The lid of an outdoor 12 kV breaker sits on a rubber gasket, so it needs its own conductor to the earthed tank. Design that conductor; 2,000 are made a year.

- It must carry an earth fault of 20 kA for 4 s without parting.
- Two upright stainless pads, 50 mm square, each have an M12 stud 25 mm long in the middle. The upper stud is 132 mm above the lower one, and its pad's face stands 1 mm further out.
- Each stud takes a conical washer 29 mm across and a nut.
- Between the pads, the lid's flange stands 26 mm out from the lower pad's face, from 59 to 72 mm above the lower stud.
- The studs lie midway between two flange bolts, 88 mm apart, with 16 mm washers.
- It stays outdoors in rain and sun, -25 to +40 °C, and must come off with a spanner when the lid is lifted.

Fault current sets the section, and the flange sets the shape.

**Section.** Soft copper, 40 x 5 mm, gives 200 mm², or 100 A/mm² at 20 kA. Without cooling, 100² x 4/226² = ln((T + 234.5)/274.5) gives about 365 °C after 4 s from 40 °C. Copper survives that, but tin melts at 232 °C, so the joints must be checked after such a fault. The heating is still to be tested.

**Shape.** The strap is laser-cut, then bent flatwise with 5 mm inner radii. It bows out at 45° and passes the flange with 3 mm to spare. At 40 mm wide it fits between the flange bolts. Its upper end is set 1 mm further out, so both ends lie flat on their pads.

**Ends.** Holes of 13.5 mm take the studs. The bends start about 18 mm from the hole's centre, beyond the washer's 14.5 mm radius.

**Finish.** Tin keeps the contact faces from oxidising in the rain.

The model, in build123d:

```python
"""Bonding strap. Built about its lower stud; it bows out round the flanges."""

from math import atan2, cos, degrees, radians, sin, tan
from build123d import *

ORIGIN = (0, 0)
CUT = Mode.SUBTRACT


def polar(centre, radius, angle):
    return centre[0] + radius * cos(radians(angle)), centre[1] + radius * sin(radians(angle))


def heading(a, b):
    return degrees(atan2(b[1] - a[1], b[0] - a[0]))


CLEARANCE = {3: 3.4, 4: 4.5, 5: 5.5, 6: 6.6, 8: 9, 10: 11, 12: 13.5, 16: 17}
TANK_W = 450
LID_W = 452
FLANGE_W = 510
BOND_ZS = (530, 662)
BOND_W = 40
BOND_T = 5
BOND_PAD_T = 4
BOND_BOW = FLANGE_W / 2 + 3
BOND_SLOPE = 45
BOND_XS = [-width / 2 - BOND_PAD_T for width in (TANK_W, LID_W)]


def folded(points, thickness, radius):
    """Section of bent sheet: one face follows the points, the metal lies to their left, and the bends have this inner radius."""
    ways = [heading(a, b) for a, b in zip(points, points[1:])]
    turns = [0, *((b - a + 180) % 360 - 180 for a, b in zip(ways, ways[1:])), 0]
    other = [polar(p, thickness / cos(radians(turn / 2)), way + 90 + turn / 2) for p, way, turn in zip(points, [ways[0], *ways], turns)]
    with BuildSketch() as sketch:
        Polygon(*points, *reversed(other), align=None)
        for near, far, turn in zip(points, other, turns):
            if turn:
                inner, outer = (far, near) if turn > 0 else (near, far)
                fillet(sketch.vertices().sort_by_distance((*inner, 0))[0], radius)
                fillet(sketch.vertices().sort_by_distance((*outer, 0))[0], radius + thickness)
    return sketch.sketch


def circles(diameter, *places):
    with BuildSketch() as sketch:
        with Locations(*(places or [ORIGIN])):
            Circle(diameter / 2)
    return sketch.sketch


with BuildPart() as strap:
    half, bow = BOND_W / 2, -BOND_BOW - BOND_XS[0]
    x, z = BOND_XS[1] - BOND_XS[0], BOND_ZS[1] - BOND_ZS[0]
    heel, lean = half + 2, tan(radians(BOND_SLOPE))
    points = [(0, -half), (0, heel), (bow, heel - bow / lean), (bow, z - heel + (bow - x) / lean), (x, z - heel), (x, z + half)]
    extrude(Plane.XZ * folded(points, BOND_T, BOND_T), half, both=True)
    extrude(Plane.YZ * circles(CLEARANCE[12], ORIGIN, (0, z)), 2 * BOND_T, both=True, mode=CUT)

result = strap.part
```
